The customer's vacuum pipe and a hand-set regulating valve both join a pump through this block, which stands on the filter housing and sees 100 mbar inside. From the centre of the housing's 32 mm air passage, at the level of its flat top, the pipe's G1 thread points up, 23.5 mm to the rear and 60 mm high; the valve's G1 thread points forward and 23° up from a point 5 mm right, 14 mm forward and 31 mm high; M5 threads in the housing lie 162, 97.5 and 33 mm left, all 13 mm to the rear, and 31.5 mm right, 4 mm to the rear. A 2 mm rubber gasket seals the passage, the pipe may load the block with 200 N, a hood rises 23 mm behind the passage and leans back by 21°, and 3,000 are built a year. As far as 16 mm right of the passage's centre, the hood is open toward the block below its top, so a pad on the block's back may reach into it.

The pipe's thread sits behind the air passage, and the hood behind leans away. The whole block therefore leans back by 22°, which moves its top 60 x tan 22° = 24 mm to the rear. The sloping front also turns the valve up toward the operator's hand.

Pipe threads need depth. The metal is 16 mm thick at the inlet and 13 mm at the valve, where the 2.8 mm recess for the valve's seal leaves 10 mm for the thread, against 4 to 5 mm in the plain walls. Gravity die casting in A356 copes with such changes, and the block is drawn from its die along the slope.

Four long screws run straight down, the inner two inside ribs and the outer two inside thickened end walls. This metal keeps the screw holes out of the vacuum, and the ribs divide the inside, so only the room over the passage is evacuated.

The gasket lies in a pocket 1.6 mm deep in the foot. The block closes metal to metal and squeezes the rubber by 0.4 mm, whatever the screws' torque, and the pipe's 200 N rests on metal. The screw heads are sunk 5 mm. At the right-hand screw a closed counterbore would leave a lip of only 0.5 mm at the top of the sloping front, which can break out under the cutter. A gap 8 mm wide therefore opens this counterbore to the front. The lip that remains on either side is at least 2.5 mm thick, and the screw's head still bears all round.

The part in CadQuery (millimetres):

```python
"""Connection block.

It stands on Z = 0, the housing's flat top, with X to the right and Y to the rear.
The centre of the housing's air passage is at X = 173, Y = -80.
PAD_Z, BLOCK_Z, BLOCK_TOP and VALVE_Z are heights in the pump, where the flat top is at 218.
"""

from math import cos, radians, sin, tan
import cadquery as cq

DRAFT = 1
GASKET_GAP = 1.6
G1 = 33.25
G1_CORE = 30.75
BACK_Y = -58
LEFT = 0.5
LOW_RIGHT = 215
PAD_Z = 218
WALL = 4.5
BLOCK_Z, BLOCK_TOP, BLOCK_Y, BLOCK_ROOF = PAD_Z, 278, -107, 6.5
BLOCK_LEAN = 22
FACE_LEAN = BLOCK_LEAN + DRAFT
BLOCK_SCREWS, BLOCK_SINK, BLOCK_RIB = [(11, -67), (75.5, -67), (140, -67), (204.5, -76)], 5, 11
POCKET_X, POCKET_Y, POCKET_R = (130, 211.5), -101.5, 8  # the gasket's pocket in the block's foot
INLET = (173, -56.5)
INLET_L = 16
INLET_TAP = 21
INLET_PAD = 31
VALVE_X, BLIND_X, BLIND_D, BLIND_DEPTH, VALVE_Z, VALVE_THREAD = 178, 44, 42, 1, 249, 14
VALVE_SPOT_D = 44
VALVE_SPOT = 2.8


def slope(angle):
    return tan(radians(angle))


def rect(xs, ys, r=0):
    sketch = cq.Sketch().push([(sum(xs) / 2, sum(ys) / 2)]).rect(xs[1] - xs[0], ys[1] - ys[0]).reset()
    if r:
        sketch = sketch.vertices().fillet(r).reset()
    return sketch


def blend(part, z, r=3):
    """Rounds the inside corners at height z."""
    return part.edges().filter(lambda edge: abs(edge.Center().z - z) < 0.01).fillet(r)


BLOCK_H = BLOCK_TOP - BLOCK_Z
FACE_WAY = (0, -cos(radians(FACE_LEAN)), sin(radians(FACE_LEAN)))


def on_face(x):
    """A point on the sloping face, at the valve's height."""
    return x, BLOCK_Y + (VALVE_Z - BLOCK_Z) * slope(FACE_LEAN), VALVE_Z - BLOCK_Z


def leaning(xs, ys, z0, z1, r=0, angle=DRAFT):
    """A body that covers xs, ys at Z = 0 and leans with the block."""
    sections = []
    for z in (z0, z1):
        side = z * slope(angle)
        section = rect(
            (xs[0] + side, xs[1] - side),
            (ys[0] + z * slope(BLOCK_LEAN + angle), ys[1] + z * slope(BLOCK_LEAN - angle)),
            r,
        )
        sections.append(section.moved(cq.Location((0, 0, z))))
    return cq.Workplane("XY").placeSketch(*sections).loft(ruled=True)


def block_casting(stock=1):
    casting = leaning((LEFT + 0.8, LOW_RIGHT + 0.5), (BLOCK_Y, BACK_Y), -stock, BLOCK_H + stock, 2)

    # wall behind the inlet's thread
    pad = leaning(
        (INLET[0] - INLET_PAD / 2, INLET[0] + INLET_PAD / 2), (BACK_Y - 3, BACK_Y + 8), -stock, BLOCK_H - 1, 2
    ).intersect(cq.Workplane("XZ", origin=(0, INLET[1] + G1 / 2 + 4.3, 0)).rect(600, 600).extrude(200))
    casting = casting.union(pad)

    # rooms between the ribs that keep the screws out of the vacuum;
    # the last one has walls that take the pipe threads
    rooms = [
        (BLOCK_Y + WALL, BLOCK_H - BLOCK_ROOF),
        (BLOCK_Y + WALL, BLOCK_H - BLOCK_ROOF),
        (BLOCK_Y + VALVE_THREAD, BLOCK_H - INLET_L),
    ]
    for (x0, _), (x1, _), (front, top) in zip(BLOCK_SCREWS, BLOCK_SCREWS[1:], rooms):
        xs = (x0 + BLOCK_RIB / 2, x1 - BLOCK_RIB / 2)
        casting = casting.cut(leaning(xs, (front, BACK_Y - WALL), -stock, top))

    for z in (BLOCK_H - BLOCK_ROOF, BLOCK_H - INLET_L):
        casting = blend(casting, z, 2)
    return casting


top_plane = cq.Workplane("XY", origin=(0, 0, BLOCK_H))
face_plane = cq.Workplane(cq.Plane(origin=on_face(0), xDir=(1, 0, 0), normal=FACE_WAY))

block = (
    block_casting()
    .intersect(cq.Workplane("XY").box(600, 600, BLOCK_H, centered=(True, True, False)))
    .cut(cq.Workplane("XY").placeSketch(rect(POCKET_X, (POCKET_Y, BACK_Y + 20), POCKET_R)).extrude(GASKET_GAP))
)
block = (
    block.copyWorkplane(top_plane)
    .pushPoints([INLET])
    .hole(G1, INLET_TAP)  # ISO 228 G1
    .pushPoints([INLET])
    .hole(G1_CORE, INLET_TAP + 4)
    .pushPoints(BLOCK_SCREWS)
    .cboreHole(5.5, 10, BLOCK_SINK, BLOCK_H)
    .pushPoints([(BLOCK_SCREWS[-1][0], BLOCK_SCREWS[-1][1] - 5)])
    .rect(8, 10)
    .cutBlind(-BLOCK_SINK)  # opens the last counterbore to the front, where its lip would be too thin
)
block = (
    block.copyWorkplane(face_plane)
    .pushPoints([(VALVE_X, 0)])
    .cboreHole(G1, VALVE_SPOT_D, VALVE_SPOT, VALVE_THREAD)  # ISO 228 G1
    .pushPoints([(BLIND_X, 0)])
    .hole(BLIND_D, BLIND_DEPTH)
)

result = block
```
